A decorative panel is wanted for the left side of a pool robot, to hide the screws of the side cover under it. It should come off by hand tool without damage. x is outward from the robot's centre plane, y rearward, z up.
- Cover face: flat at x 194.5; below z 32 it leans in, by 2.2 at the floor.
- Screw wells 9.6 across at (y, z) = (-58, 140), (8, 136), (56, 72).
- Openings right through the cover, 11 deep and 7.2 x 2.75 at their inner end, at (-80, 150), (-12, 148), (-30, 128), (66, 55). A catch can bear on the upper side of each, at the third on the lower; that side lies 0.15 beyond the point given.
- A moulding scar stands on the cover at (28, 120).
- Wheel discs of radius 79.7 turn at y ±155, z 86; their caps reach x 197.5, and the panel must not stand out beyond them.
- Sun, chlorine and salt; 30,000 a year.

The three wells lie on a curve from the upper front to the lower rear, so the panel is a curved band that sweeps down between the wheels and covers them all. It is ASA for the sun, and 2.2 mm thick. Its face is at x 196.7, just inside the wheel caps, so the caps meet a wall first. Beside the wheels its edge keeps a radius of 80.9, 1.2 clear of the discs. A 1 mm bevel breaks the other edges down to z 33.

Screws would only need hiding again, so four moulded hooks hold it. Each is 1.8 thick and about 11 long up to a barb of 0.7, and bends by 0.55 to enter: 1.5 x 1.8 x 0.55 / 10.9² = 1.2 % strain, which ASA takes. The barbs' backs slope at 45°, so that a blade under the edge can free them. Elsewhere the edge lies flat on the cover, and no blade gets under it without marking the plastic, so the back of its lower edge has a notch for the blade at y 75, 8 wide, 4 deep and 1.2 high, which leaves 1.0 of the thickness. One hook faces the other way, which stops the panel from sliding off its catches. A shallow pocket behind clears the scar.

CAD program (CadQuery, mm):

```python
"""Left side trim."""

from math import radians, tan
import cadquery as cq

DRAFT = 1
AXLE_Y, AXLE_Z = 155, 86
WHEEL_R = 80
HOOK_REACH = 10.9
BARB = 0.7
COVER_X = 194.5
TRIM_T = 2.2
TRIM_BEVEL = 1
COVER_SPRUE = (28, 120)  # y, z: a pocket in the trim clears its scar
TRIM_HOOKS = [(-80, 150, 1), (-12, 148, 1), (-30, 128, -1), (66, 55, 1)]  # y, z, side of the barb


def slope(angle):
    return tan(radians(angle))


def hook(width, root):
    """A snap hook that hangs down from root; its barb points to +x, and has a back of 45 degrees, so that it can be prised out."""
    catch = root - HOOK_REACH
    shape = [(-1.8, root), (0, root), (0, catch), (BARB, catch - BARB), (BARB, catch - 1.1), (-0.4, catch - 3.4), (-1.5, catch - 3.4)]
    end = catch - 3.5
    half, half_end = width / 2, width / 2 - (root - end) * slope(DRAFT)
    sides = [(-half, root), (half, root), (half_end, end), (-half_end, end)]
    return (
        cq.Workplane("XZ").polyline(shape).close().extrude(width / 2, both=True)
        .intersect(cq.Workplane("YZ").polyline(sides).close().extrude(4, both=True))
    )


def cover_layer(x0, x1):
    """A layer that follows the side cover's face, which leans in toward the floor."""
    line = [(-2.2, 0), (0, 32), (0, 170)]
    points = [(COVER_X + x0 + x, z) for x, z in line] + [(COVER_X + x1 + x, z) for x, z in line[::-1]]
    return cq.Workplane("XZ").polyline(points).close().extrude(130, both=True)


def pry_notch():
    """In the back of the lower edge, square to it, for a blade."""
    return (
        cq.Workplane("YZ", origin=(COVER_X - 1, 75, 27.5))
        .transformed(rotate=(0, 0, -26.6))
        .center(0, 1)
        .rect(8, 6)
        .extrude(4, taper=DRAFT)
        .intersect(cover_layer(-1, 1.2))
    )


def make_side_trim():
    """The left one: a raised panel that hides the side cover's screws."""
    wheels = (
        cq.Workplane("YZ", origin=(180, 0, 0))
        .pushPoints([(-AXLE_Y, AXLE_Z), (AXLE_Y, AXLE_Z)])
        .circle(WHEEL_R + 0.9)
        .extrude(20)
    )
    trim = (
        cq.Workplane("YZ", origin=(COVER_X - 5, 0, 0))
        .moveTo(-5, 119)
        .lineTo(-110, 119)
        .lineTo(-110, 163)
        .lineTo(-8, 163)
        .spline([(22, 151), (50, 131), (76, 107)], tangents=[(1, 0), (1, -1)], includeCurrent=True)
        .lineTo(110, 107)
        .lineTo(110, 10)
        .lineTo(64, 33)
        .spline([(47, 75), (22, 109), (-5, 119)], tangents=[(-0.25, 1), (-1, 0)], includeCurrent=True)
        .close()
        .extrude(10)
        .intersect(cover_layer(0, TRIM_T))
        .cut(wheels)
        .cut(cq.Workplane("XY").box(20, 20, 30, centered=False).translate((180, 100, 0)))
    )
    trim = (
        trim.faces(">X")
        .edges()
        .filter(lambda edge: edge.geomType() != "CIRCLE" and edge.Center().z > 60)
        .chamfer(TRIM_BEVEL)
    )
    for y, z, way in TRIM_HOOKS:
        place = cq.Location(cq.Plane(origin=(0, y, z), xDir=(0, 0, way), normal=(1, 0, 0)))
        trim = trim.union(cq.Workplane(obj=hook(6, COVER_X).val().moved(place)))
    sprue = cq.Solid.makeCone(
        4 + 0.7 * slope(30), 4, 0.7, pnt=cq.Vector(COVER_X, *COVER_SPRUE), dir=cq.Vector(1, 0, 0)
    )
    return trim.cut(cq.Workplane(obj=sprue)).cut(pry_notch())


result = make_side_trim()
```
